- Job: holds a ball bearing insert on a machine frame. 20,000 a year, at low cost.
- Frame: flat, two M16 bolts at 212 mm centres; shaft axis 75 mm above it.
- Insert: 110 mm sphere, 32 mm wide, centred on the axis. Its inner ring, 68.7 mm in diameter, reaches 39 mm to the front and 22 mm to the back.
- The insert tilts up to 5° and must come out whole for replacement.
- Its grease holes open 7 mm in front of the sphere's centre, 35° each side of the top. Grease must reach them at 1.5° of tilt.
- A 3 mm pin, 8.5 mm behind the centre and 6° above horizontal, reaches a radius of 56.5 mm. It must stop the insert from spinning.
- Nipple: M10 x 1 taper thread, greased from the side under a guard 170 mm above the frame.
- Loads: 38 kN down, 5 kN up, 9.5 kN thrust.
- Outdoors, wet and dusty.

The load is mostly downward and the shape is bulky, so I choose grey iron, sand cast in one piece. The casting lies crown down. Its faces lean 4.5° and its feet have 1.5° of draft, so the outside draws from one mould half.

The seat is a 109.99 mm sphere that narrows to 106 mm at both edges, which traps the insert. To let it in, two slots in the back face, 38 mm high, take the 32 mm ring edgewise. They reach a radius of 59.5 mm, 3 mm beyond the pin's tip, and their sides stop the pin.

A groove 4 mm wide, centred 7 mm in front, feeds the grease holes. The port enters it from 45° down the shoulder, clear of the guard.

Under the seat a 70 x 32 mm pad is milled level with the feet, so the 38 kN goes straight into the frame. The underside beside it is raised 3 mm. Scallops over the foot slots clear washer and spanner.

CAD program (CadQuery, mm):

```python
"""Housing."""

import cadquery as cq
from math import acos, atan2, cos, hypot, radians, sin, sqrt, tan

axis_height = 75
length, width, foot_height, foot_corner = 275, 65, 25, 8
arch_radius, flank_toe, flank_blend, edge_round = 76, 95, 6, 2
face_lean, draft = 4.5, 1.5
bolt_centres, slot_length, slot_width = 212, 35, 20  # JIS B 1559 base P310, for M16 bolts
scallop_centre, scallop_radius = 96, 22.5
recess_radius, seat_width, web_width = 57.5, 31, 42
seat_mouth = 106  # a land at each edge of the seat
leg_gap, leg_lean, pocket_draft, pocket_blend, pocket_round = 146, 12, 4, 2, 1.5
relief_length, relief_height = 144, 3
pad_length, pad_width = 70, 32  # milled with the feet, it takes the load straight down from the seat
loading_width, loading_radius, loading_corner = 38, 59.5, 3  # slots in the back face that let the insert in edgewise; as cast they clear its pin by 2
groove_offset, groove_width, groove_radius = 7, 4, 57  # grease groove round the seat; the outer ring covers it at full tilt
nipple_offset = 6
nipple_angle = 45
port_thread_depth, port_drill_depth, passage, mouth_chamfer = 8, 11, 5, 0.3
sphere = 110  # JIS B 1558 spherical outside
seat = sphere - 0.01  # K7, paired with its insert: friction holds the tilt until the shaft does
nipple_thread = 10
nipple_pitch = 1
insert_place = cq.Workplane("ZY", origin=(0, 0, axis_height))
port_place = cq.Workplane(
    cq.Plane(cq.Location((-nipple_offset, 0, axis_height), (1, 0, 0), nipple_angle))
).workplane(offset=arch_radius)


def is_top(face):
    """Feet, flanks and arch, seen from above."""
    normal = face.normalAt()
    return abs(normal.x) < 1e-6 and normal.z > 0.1


def is_wall(face):
    """The drafted outer walls that reach down to the feet."""
    return 0 < face.normalAt().z < 0.1 and min(v.Z for v in face.Vertices()) < foot_height + 1


def is_pocket_side(face):
    """The drafted sides of the face pockets."""
    return abs(abs(face.normalAt().x) - sin(radians(pocket_draft))) < 1e-5


def edges_between(part, one, other):
    """Edges where a face of one kind meets a face of the other."""
    others = part.faces().filter(other).edges().vals()
    return part.faces().filter(one).edges().filter(lambda e: any(e.isSame(o) for o in others))


def housing_profile():
    """Feet, flanks and arch, with a scallop for washer and spanner over each slot."""
    toe = (flank_toe, foot_height - axis_height)
    lean = atan2(toe[1], toe[0]) + acos(arch_radius / hypot(*toe))
    shoulder = (arch_radius * cos(lean), axis_height + arch_radius * sin(lean))
    scallops = (
        cq.Workplane("XY", origin=(0, 0, foot_height))
        .rarray(1, 2 * scallop_centre, 1, 2)
        .circle(scallop_radius)
        .extrude(axis_height + arch_radius, taper=-draft)
    )
    return (
        cq.Workplane("YZ", origin=(-width, 0, 0))
        .polyline([
            (-shoulder[0], shoulder[1]),
            (-flank_toe, foot_height),
            (-length, foot_height),
            (-length, 0),
            (length, 0),
            (length, foot_height),
            (flank_toe, foot_height),
            shoulder,
        ])
        .threePointArc((0, axis_height + arch_radius), (-shoulder[0], shoulder[1]))
        .close()
        .extrude(2 * width)
        .cut(scallops)
        .edges("not (%LINE or %CIRCLE)")
        .fillet(edge_round)
        .edges()
        .filter(lambda e: abs(e.Center().z - foot_height) < 1e-4 and abs(e.Center().y) < scallop_centre)
        .fillet(flank_blend)
    )


def face_pocket():
    """What is sunk into one face: a recess round the insert, and a shallower bay from there down between the legs."""
    recess = (
        cq.Workplane("YZ", origin=(seat_width / 2, 0, axis_height))
        .circle(recess_radius)
        .extrude(width / 2, taper=-pocket_draft)
        .edges("<X")
        .fillet(pocket_blend)
    )
    bay_height = axis_height + 1.5 * foot_height
    slope = tan(radians(leg_lean))
    bottom = leg_gap / 2 + foot_height * slope
    top = bottom - bay_height * slope
    # the bay's mouth is wider by the draft on all four sides, with sharp corners
    spread = width / 2 * tan(radians(pocket_draft))
    side_spread = spread / cos(radians(leg_lean))
    mouth_bottom = bottom + side_spread + spread * slope
    mouth_top = top + side_spread - spread * slope
    bay = (
        cq.Workplane("YZ", origin=(web_width / 2, 0, -foot_height))
        .polyline([(-bottom, 0), (bottom, 0), (top, bay_height), (-top, bay_height)])
        .close()
        .workplane(offset=width / 2)
        .polyline([
            (-mouth_bottom, -spread),
            (mouth_bottom, -spread),
            (mouth_top, bay_height + spread),
            (-mouth_top, bay_height + spread),
        ])
        .close()
        .loft(ruled=True)
        .edges("<X")
        .fillet(pocket_blend)
    )
    return bay.union(recess)


def loading_slots():
    """Both slots as one bar across the seat, from the back face to just past the ball plane."""
    side = loading_width / 2
    end = sqrt(loading_radius**2 - side**2)
    outline = (
        cq.Sketch()
        .segment((-end, -side), (end, -side))
        .arc((loading_radius, 0), (end, side))
        .segment((-end, side))
        .arc((-loading_radius, 0), (-end, -side))
        .assemble()
        .vertices()
        .fillet(loading_corner)
        .reset()
    )
    return (
        cq.Workplane("YZ", origin=(-pocket_blend, 0, axis_height))
        .placeSketch(outline)
        .extrude(width)
        .edges("<X")
        .fillet(pocket_blend)
    )


def relief():
    """The underside is raised between the feet, but for a pad under the seat."""
    room = cq.Sketch().rect(relief_length, 2 * relief_height).vertices().fillet(pocket_blend).reset()
    pad = cq.Sketch().rect(pad_length, pad_width).vertices().fillet(foot_corner).reset()
    return (
        cq.Workplane("YZ", origin=(-width, 0, 0))
        .placeSketch(room)
        .extrude(2 * width)
        .cut(
            cq.Workplane("YX", origin=(0, 0, relief_height))
            .placeSketch(pad)
            .extrude(2 * relief_height, taper=pocket_draft)
        )
        .faces(">Z")
        .wires(cq.selectors.LengthNthSelector(0))
        .edges()
        .fillet(pocket_blend)
    )


def housing_outside():
    """What the pattern forms: the profile between leaning faces, its rounded edges and the bolt slots."""
    foot = cq.Sketch().rect(width, length).vertices().fillet(foot_corner).reset()
    reach = flank_toe + 2 * flank_blend
    bottom = width / 2 - foot_height * tan(radians(draft))
    top = bottom - 2 * arch_radius * tan(radians(face_lean))
    body = (
        cq.Workplane("XZ", origin=(0, reach, foot_height))
        .polyline([(-bottom, 0), (bottom, 0), (top, 2 * arch_radius), (-top, 2 * arch_radius)])
        .close()
        .extrude(2 * reach)
    )
    outside = (
        cq.Workplane("XY")
        .placeSketch(foot)
        .extrude(foot_height, taper=draft)
        .union(body)
        .intersect(housing_profile())
    )
    outside = edges_between(outside, is_top, is_wall).fillet(edge_round)
    slots = (
        cq.Workplane("XY")
        .rarray(1, bolt_centres, 1, 2)
        .slot2D(slot_length, slot_width, 90)
        .extrude(foot_height, taper=-draft)
    )
    return outside.cut(slots)


def housing_cored():
    """With what the core forms: both pockets, the relief between the feet and the loading slots."""
    pocket = face_pocket()
    cored = housing_outside().cut(pocket).cut(pocket.rotate((0, 0, 0), (0, 0, 1), 180))
    cored = edges_between(cored, is_pocket_side, is_wall).fillet(pocket_round)
    return cored.cut(relief()).cut(loading_slots())


housing = (
    housing_cored()
    .cut(insert_place.sphere(seat / 2))
    .cut(insert_place.cylinder(web_width, seat_mouth / 2))
    .cut(insert_place.workplane(offset=groove_offset).cylinder(groove_width, groove_radius))
    .copyWorkplane(port_place)
    .cskHole(nipple_thread, nipple_thread + 2 * mouth_chamfer, 90, port_thread_depth)
    .copyWorkplane(port_place)
    .hole(nipple_thread - nipple_pitch, port_drill_depth)
    .copyWorkplane(port_place)
    .hole(passage, arch_radius / 2)
)

result = housing
```
